In a robot arm's shoulder joint, a crossed roller bearing sits on an aluminium output journal. This part holds its inner ring against the journal's shoulder. Distances run rearward from the bearing's rear face.

- Inner ring: 60 mm bore; its rear face reaches 73.7 mm diameter. The outer ring begins at 74.7 mm and turns relative to it.
- Journal: 60 mm diameter, ending at 3 mm. It can be machined to suit this part.
- A thin gear cup is screwed to the journal's end. Outside 52 mm diameter its wall runs 3.5 mm from the bearing. None of its screws' force may pass through this part.
- Fixed parts leave a room of 82.8 mm diameter.
- Peak tilting moment on the bearing: 372 N m.
- It runs in grease, must not work loose, and must come off for a bearing change.
- 80 a year.

Only 3 mm of journal is free, so I use a thin ring nut on a fine thread, M60 × 0.5. A plate with its own screws would need more length.

The nut is 2.7 mm thick. It ends 0.3 mm short of the journal's end, so the gear cup seats on the journal and never on the nut. Its 73 mm outside diameter covers nearly all of the inner ring's face and stays 0.85 mm clear of the outer ring.

The 372 N m tilt loads one side of the thread as hard as an even pull of 2 × 372 / 0.030 = 24.8 kN would. Over a shear area of π × 60 × 2.5 / 2 = 236 mm² that is about 105 MPa. The aluminium journal yields in shear near 160 MPa.

The nut is turned from C45 tube, since steel on aluminium galls less than aluminium on itself. Four 3 mm holes take a pin socket. Thread lock secures it.

The model, in build123d:

```python
"""Bearing clamp A. A ring nut, set with thread lock, that holds the main bearing's inner ring against the flange's shoulder. It ends short of the flexspline, and takes none of its screws' force. The bearing's rear face is at z = 113.5, and rearward is -z."""

import math
from types import SimpleNamespace
from build123d import *

PITCH = {2: 0.4, 2.5: 0.45, 3: 0.5, 4: 0.7, 5: 0.8, 6: 1, 8: 1.25}  # ISO metric coarse
TAP_DRILL = {2: 1.6, 2.5: 2.05, 3: 2.5, 4: 3.3, 5: 4.2, 6: 5, 8: 6.8}
CLEAR = {2: 2.4, 2.5: 2.9, 3: 3.4, 4: 4.5, 5: 5.5, 6: 6.6, 8: 9}  # ISO 273 medium
COUNTERBORE = {2: 4.2, 2.5: 5, 3: 6, 4: 7.5, 5: 9, 6: 10.6, 8: 14}
SUNK_HEAD = 2.24  # ISO 10642, times the thread
BALL_BEARING = {6800: (10, 19, 5), 6801: (12, 21, 5), 6802: (15, 24, 5), 6804: (20, 32, 7)}
BEARING_FIT = 0.008  # off the diameter of a seat that a ball bearing's outer ring is pressed into
BOND_GAP = 0.03  # off the diameter of a seat that retaining compound holds
HOLE_LEAD = 0.3
WALL = 2.5
RUNNING_GAP = 0.5
SEAL_LIP = 4  # the housing's wall in front of the main bearing
JOURNAL_END = 3  # the flange's journal stands this far out of the main bearing; it is threaded for the clamp, and its end is the flexspline's seat
CLAMP = SimpleNamespace(thick=2.7, pitch=0.5, holes=4)  # the ring nut on that thread
CLAMP_GAP = 0.2  # the main bearing's outer ring stands proud of the housing by this, so that the spline seat squeezes it
SPIGOT = (3, 6)  # the rear cover's: wall, least length
SHIM = 1
RING = (2, 4)
BOARD_THICK = 1.6
LARGE_BOARD = SimpleNamespace(name="large", bore=12, radius=48, edge=8, posts=44, angles=(85, 155, 275), screw=3, notch=44, harness=5, bend=15, tie=16.5, plug=20,
                              tip=(3, 22.5), sensor=(-9, -17))


def module_size(**given):
    """A module's given sizes, and the levels and radii that follow from them."""
    s = SimpleNamespace(**given)
    s.radius, s.bore = s.diameter / 2, s.diameter / 2 - WALL
    s.disc_back = s.length - s.disc
    s.front = s.disc_back - RUNNING_GAP
    s.bearing_front = s.front - SEAL_LIP
    s.bearing_back = s.bearing_front - s.bearing[2]
    s.seal_bore = round(s.rollers / 2 + 2)
    s.seal = round(max(s.seal_bore - 4, s.bearing[0] / 2 + 2.5))  # also the shoulder for the main bearing's inner ring
    s.clamp = math.floor(s.rollers - 1) / 2
    s.housing_floor = s.bearing_back + CLAMP_GAP
    s.cup_bottom = s.bearing_back - JOURNAL_END
    s.cup_wall = 0.012 * s.cup
    s.boss_back = s.cup_bottom - round(7 * s.cup_wall, 1)
    s.spline_back = s.cup_bottom - s.cup_length
    s.spline_front = s.spline_back + s.spline_width
    s.gear_front = s.spline_back - 1.5
    s.gear_back = s.gear_front - s.gear_width
    s.plate_front = s.gear_back - SHIM
    s.tube, s.race, s.race_width = BALL_BEARING[s.ball_bearing]
    s.race_seat, s.hub_seat = s.race - BEARING_FIT, s.hub - BOND_GAP
    s.plate_back = s.plate_front - s.race_width - RUNNING_GAP
    s.rim_back = max(s.plate_back, s.seam + SPIGOT[1] + RUNNING_GAP)
    s.spigot_end = s.rim_back - RUNNING_GAP
    s.tube_end = s.plate_back - RING[1] - RUNNING_GAP
    s.spacer = round(s.spline_front - s.gear_back - 2 * s.race_width, 1)
    s.offset = s.gear_module * (s.pinion_teeth + s.gear_teeth) / 2
    s.pinion_tip = s.gear_module * (s.pinion_teeth + 2) / 2
    s.motor_pilot = 2 * s.pinion_tip + 0.5
    s.gear_room = round(max(s.offset + s.motor_pilot / 2 + 0.2, s.cup / 2 + 0.8), 1)
    s.motor_back = s.plate_back - s.motor[1]
    s.brake_back = s.motor_back - s.brake_length
    s.board_front = s.plate_back - s.standoff
    s.board_back = s.board_front - BOARD_THICK
    s.harness = s.board.harness
    s.ratio = s.reduction * s.gear_teeth / s.pinion_teeth
    return s


A = module_size(
    name="A", diameter=132, length=140, step=(116, 26), seam=58, circle=51, mount=(6, 14), dowel=4, pilot=30, disc=9, floor=9, tie=(5, 65), dog=16, passage=16,
    bearing=(60, 90, 13), rollers=74.2, bearing_kn=24.3, bearing_grams=300, ball_bearing=6804,
    frame=32, reduction=160, cup=81.28, cup_length=37.8, spline=110, spline_width=14, spline_circle=50, spline_screw=(5, 65), reducer_grams=850, reducer_torque=137,
    boss=(26, 52), boss_circle=20, boss_screws=8, boss_screw=(8, 25), pin=(5, 20), pin_circle=22.5, collar=4, hub=38, gear_module=0.5, gear_teeth=118, pinion_teeth=18, gear_width=6,
    motor=(42, 36), motor_shaft=5, motor_torque=0.32, motor_rpm=4400, motor_grams=260, motor_screw=(3, 55), motor_lead=3.5, brake_length=10, brake_torque=0.35, brake_grams=70, ear=1.5,
    board=LARGE_BOARD, standoff=30, rated=216, peak=372, speed=25)
DOWN = (0, 0, -1)
HANGING = (Align.CENTER, Align.CENTER, Align.MAX)


def polar(radius, angle, z=0):
    return (radius * math.cos(math.radians(angle)), radius * math.sin(math.radians(angle)), z)


def circle_of(radius, count, z, start=0):
    return [polar(radius, start + 360 * k / count, z) for k in range(count)]


def broken(corners):
    """The points of a closed outline whose corners are (u, v) or (u, v, chamfer)."""
    points = []
    for k, corner in enumerate(corners):
        if len(corner) == 2:
            points.append(tuple(corner))
            continue
        for other in (corners[k - 1], corners[(k + 1) % len(corners)]):
            share = corner[2] / math.dist(corner[:2], other[:2])
            points.append((corner[0] + (other[0] - corner[0]) * share, corner[1] + (other[1] - corner[1]) * share))
    return points


def outline(corners, plane=Plane.XY):
    """A sketch of straight lines."""
    points = broken(corners)
    if sum(a[0] * b[1] - b[0] * a[1] for a, b in zip(points, points[1:] + points[:1])) < 0:
        points.reverse()
    with BuildSketch(plane) as sketch:
        Polygon(*points, align=None)
    return sketch.sketch


def section(corners):
    """The half section of a round piece, as (radius, z)."""
    return outline(corners, Plane.XZ)


def holes(kind, d, depth, points, along=DOWN, blind=False, head=None, sunk=False, lead=HOLE_LEAD):
    """A pattern of holes. kind: drill, ream, bore (to a flat floor), tap or clear (for the screw M d); head: depth of a counterbore; lead: the chamfer of a fit."""
    return SimpleNamespace(kind=kind, d=d, size=CLEAR[d] if kind == "clear" else d, depth=depth, points=points, along=along, blind=blind, head=head, sunk=sunk,
                           lead=lead if kind in ("ream", "bore") else 0)


def drill(patterns):
    """Cuts patterns of holes into the part that is being built."""
    for h in patterns:
        with Locations(*(Plane(p, z_dir=-Vector(h.along)).location for p in h.points)):
            Cylinder(h.size / 2, h.depth, align=HANGING, mode=Mode.SUBTRACT)
            if h.blind and h.kind == "tap":
                Cylinder(TAP_DRILL[h.d] / 2, h.depth + 2 * PITCH[h.d], align=HANGING, mode=Mode.SUBTRACT)
            if h.head:
                Cylinder(COUNTERBORE[h.d] / 2, h.head, align=HANGING, mode=Mode.SUBTRACT)
            if h.lead:
                Cone(h.size / 2, h.size / 2 + h.lead, h.lead, align=HANGING, mode=Mode.SUBTRACT)
            if h.sunk:
                Cone(0.5, SUNK_HEAD * h.d / 2, SUNK_HEAD * h.d / 2 - 0.5, align=HANGING, mode=Mode.SUBTRACT)


def bearing_clamp_section(s):
    bore, back = s.bearing[0] / 2, s.bearing_back - CLAMP.thick
    return [(bore, back), (s.clamp, back), (s.clamp, s.bearing_back, 0.3), (bore, s.bearing_back, 0.2)]


def bearing_clamp_holes(s):
    """For a pin socket."""
    wide = s.clamp - s.bearing[0] / 2
    return [holes("drill", math.floor(wide) / 2, CLAMP.thick, circle_of(s.clamp - wide / 2, CLAMP.holes, s.bearing_back))]


s = A

with BuildPart() as clamp:
    revolve(section(bearing_clamp_section(s)), Axis.Z)
    drill(bearing_clamp_holes(s))

result = clamp.part
```
